We need the cross members that close the top and bottom of a cooler's door frame, two per cooler, so 1,000 a year. Each one joins two upright steel posts whose facing sides are 588.5 mm apart. The posts are 30 mm deep from front to back, and the rail must be flush with them at both faces, because a foam strip 14 mm wide runs along each. Measured from the frame's mid-height, the equipment opening needs 933.5 mm and the hinge arm's plate begins at 967 mm; the rail lies between. That plate rests on the rail's last 113 mm and carries a door stay, which pulls with 230 N at a point 98 mm from the rail's end and 68 mm in front of its middle. The frame is powder coated in one piece and stands indoors.

The rail has to be stiff, flat on two faces and flush with posts 30 mm deep. Stock square tube in S235, 30 × 30 × 3 mm, does this with one saw cut at each end and is welded between the posts. Its height takes it from 937 to 967 mm, which leaves 3.5 mm to the equipment opening.

The corner radius is 4.5 mm, so each face keeps 21 mm of flat for the 14 mm foam. The stay's pin is 119 mm from the rail's end at the post, so its pull bends the rail by at most 230 × 119 = 27 N·m. Over a section modulus of 2,450 mm³ that is 11 MPa, so strength doesn't set the wall; 3 mm suits the welds.

Once welded, both ends are closed by the posts. A 6 mm hole through one wall lets hot air out during welding and in the coating oven. It goes on the side away from the opening, clear of both foam strips.

CAD program (FreeCAD, mm):

```python
"""Frame rail, drawn upright.

z runs along it toward the hinge arm, from the middle of the cooler's width; x points away from the equipment opening.
"""

import FreeCAD as App
import Part
from FreeCAD import Vector

WIDTH = 800
SHEET = 1.5
LATCH_POST_W, HINGE_POST_W, BOX_D, BOX_WALL, BOX_R = 80, 130, 30, 3, 4.5
LATCH_POST_X = SHEET - (WIDTH - LATCH_POST_W) / 2
HINGE_POST_X = (WIDTH - HINGE_POST_W) / 2
OPENING_L, OPENING_R = LATCH_POST_X + LATCH_POST_W / 2, HINGE_POST_X - HINGE_POST_W / 2
VENT_D = 6


def pierce(body, x, diameter, points, depth):
    """Round holes from a plane into the piece that is being built."""
    holes = [
        Part.makeCylinder(diameter / 2, depth, Vector(x, y, z), Vector(-1, 0, 0))
        for y, z in points
    ]
    return body.cut(holes)


def make_rounded_bar(width, depth, radius, start, end):
    bar = Part.makeBox(width, depth, end - start, Vector(-width / 2, -depth / 2, start))
    upright = [e for e in bar.Edges if abs(e.tangentAt(e.FirstParameter).z) > 0.99]
    return bar.makeFillet(radius, upright)


def make_box_section(width, start, end):
    outer = make_rounded_bar(width, BOX_D, BOX_R, start, end)
    inner = make_rounded_bar(
        width - 2 * BOX_WALL, BOX_D - 2 * BOX_WALL, BOX_R - BOX_WALL, start, end
    )
    return outer.cut(inner)


rail = make_box_section(BOX_D, OPENING_L, OPENING_R)
rail = pierce(rail, BOX_D / 2, VENT_D, [(0, 0)], 2 * BOX_WALL)

result = rail
Part.show(result)
```
